At each side of a disinfection robot a UV lamp stands in a trough, and this part steadies its upper end and leads its cable into the body; 400 are needed a year. The datum is the lamp's axis at the top of its metal cap, which is 60 mm across with a recess 48 mm wide and 10 mm deep facing up. The trough's ceiling lies 12 mm higher on the axis, falls forward by 7 degrees, and turns down into a wall of 34 mm radius with a 22 mm fillet. Square to this ceiling are an 8 mm cable hole in the middle and two screw holes, 14 mm outboard and 14 mm forward. The cap must be free to rise or sink by about 2 mm, since the body's length varies and the tubes must not feel it.

The part has to hold the lamp sideways and leave it free lengthwise. A spigot does that: 47.4 mm across in the 48 mm recess, so 0.3 mm of play all round. It reaches 7.5 mm into the cap, and a gap of 2 mm above the cap's rim and 2.5 mm under the spigot lets the cap move.

Above the spigot sits a disc 61 mm across. Its top is cut to the ceiling's slope, so it is about 10 mm thick on the axis, and its edge follows the ceiling's fillet. That sloping, rounded shape suits PA12 printed in powder, painted against the light.

The two lamps are mirror images, with their outboard screws on opposite sides. I put screw holes on both sides as well as at the front, and trim the edge for both troughs. One part then fits left and right. The holes are 2.3 mm for tapping screws driven from inside the body, with an 8 mm passage for the cable.

The model, in build123d:

```python
"""Lamp top.

The part's origin lies on the lamp's axis at floor level, so the top of the metal cap is at z = 1220; the front is -y.
The sloped planes, lamp_recess and lamp_holes are laid out from the robot's upright middle axis instead.
The tower is the robot's body, the brim is the trough's ceiling, and the ledge is what the lamp stands on.
"""

import functools
import math
from build123d import *

FRONT_WALL = 2.8
TILT = 9  # only the default angle of sloped(); ledge and brim have their own
CORE_R = 188
LAMP_X, LAMP_Y, TROUGH_R = 144, -90, 34
TROUGH_DRAFT, TROUGH_LIP_R = 1.5, 14
BRIM_Z, BRIM_TILT, ARCH_R = 1243, 7, 22
LEDGE_Z = 485
LEDGE_TILT = 11
LAMP_D = 60
LAMP_HIGH = 1220
LAMP_SPIGOT_D = 48
LAMP_SPIGOT_H = 10
LAMP_SCREW, LAMP_LEAD = 14, 8
LAMP_FLOAT, LAMP_PLAY = 2, 0.3  # the upper cap slides on its spigot, so that the shell's length doesn't reach the tubes


def sin(degrees):
    return math.sin(math.radians(degrees))


def cos(degrees):
    return math.cos(math.radians(degrees))


def sloped(z, angle=TILT):
    """The plane through height z on the axis that falls toward the front."""
    return Plane((0, 0, z), (1, 0, 0), (0, -sin(angle), cos(angle)))


UP = (Align.CENTER, Align.CENTER, Align.MIN)
DOWN = (Align.CENTER, Align.CENTER, Align.MAX)
SIDES = (-1, 1)


@functools.cache
def lamp_recess(inset):
    """What is cut from one side of the tower: the lamp's trough and the flank behind it, up to the brim."""
    trough, core, lip = TROUGH_R + inset, CORE_R - inset, TROUGH_LIP_R - inset
    lamp = Vector(LAMP_X, LAMP_Y)
    a, b = CORE_R - TROUGH_LIP_R, TROUGH_R + TROUGH_LIP_R
    turn = math.degrees(math.acos((a * a + lamp.length**2 - b * b) / (2 * a * lamp.length)))
    knee = lamp.normalized().rotate(Axis.Z, turn) * a
    start = lamp + Vector(-cos(TROUGH_DRAFT), sin(TROUGH_DRAFT)) * trough
    mouth = start - Vector(sin(TROUGH_DRAFT), cos(TROUGH_DRAFT)) * 170
    flank = Vector(cos(2), -sin(2)) * core
    tail = flank + Vector(sin(2), cos(2)) * 290
    with BuildPart() as recess:
        with BuildSketch(Plane.XY.offset(300)):
            with BuildLine():
                RadiusArc(start, lamp + (knee - lamp).normalized() * trough, trough)
                RadiusArc(lamp + (knee - lamp).normalized() * trough, knee.normalized() * core, -lip)
                RadiusArc(knee.normalized() * core, flank, -core)
                Polyline(flank, tail, (300, tail.Y), (300, mouth.Y), mouth, start)
            make_face()
        extrude(amount=1100, dir=(0, 0, 1))
        split(bisect_by=sloped(BRIM_Z, BRIM_TILT).offset(inset), keep=Keep.BOTTOM)
        fillet([e for e in recess.faces().sort_by(Axis.Z)[-1].edges() if max(v.X for v in e.vertices()) < 250], ARCH_R + inset)
    return recess.part


LEDGE, BRIM = sloped(LEDGE_Z, LEDGE_TILT), sloped(BRIM_Z, BRIM_TILT)


def on_plane(plane, x, y):
    """The place on a sloped plane above the point x, y, square to that plane."""
    return Plane((x, y, plane.origin.Z - y * plane.z_dir.Y / plane.z_dir.Z), plane.x_dir, plane.z_dir)


def lamp_holes(side):
    """Where the lamp's screws and lead pass the ledge and the brim: (plane that looks into the tower, diameter)."""
    x, holes = side * LAMP_X, []
    for plane, way in ((LEDGE, -1), (BRIM, 1)):
        for dx, dy, d in ((way * side * LAMP_SCREW, 0, 3.4), (0, -way * LAMP_SCREW, 3.4), (0, 0, LAMP_LEAD)):
            spot = on_plane(plane, x + dx, LAMP_Y + dy)
            holes.append((Plane(spot.origin, spot.x_dir, spot.z_dir * way).offset(FRONT_WALL), d))
    return holes


def lamp_end(low, high, spigot, play, plane, way):
    with BuildPart() as end:
        with Locations((0, 0, low)):
            Cylinder(LAMP_D / 2 + 0.5, high - low, align=UP)
        face = on_plane(plane, 0, LAMP_Y)
        split(bisect_by=Plane(face.origin - Vector(0, LAMP_Y), z_dir=face.z_dir * -way))
        with Locations((0, 0, spigot)):
            Cylinder(LAMP_SPIGOT_D / 2 - play, LAMP_SPIGOT_H - 0.5, align=UP if way < 0 else DOWN)
        for side in SIDES:
            for hole, d in lamp_holes(side)[3 * (way > 0):][:3]:
                with Locations(Plane(hole.origin - Vector(side * LAMP_X, LAMP_Y), z_dir=hole.z_dir)):
                    Cylinder(2.3 / 2 if d < 4 else d / 2, 29 if d < 4 else 80, mode=Mode.SUBTRACT)
    return end.part


arch = Pos(-LAMP_X, -LAMP_Y, 0.9) * lamp_recess(-1)
with BuildPart() as top:
    add(lamp_end(LAMP_HIGH + LAMP_FLOAT, LAMP_HIGH + 30, LAMP_HIGH + LAMP_FLOAT, LAMP_PLAY, BRIM.offset(-0.2), 1))
    add(arch, mode=Mode.INTERSECT)
    add(arch.mirror(Plane.YZ), mode=Mode.INTERSECT)

result = top.part
```
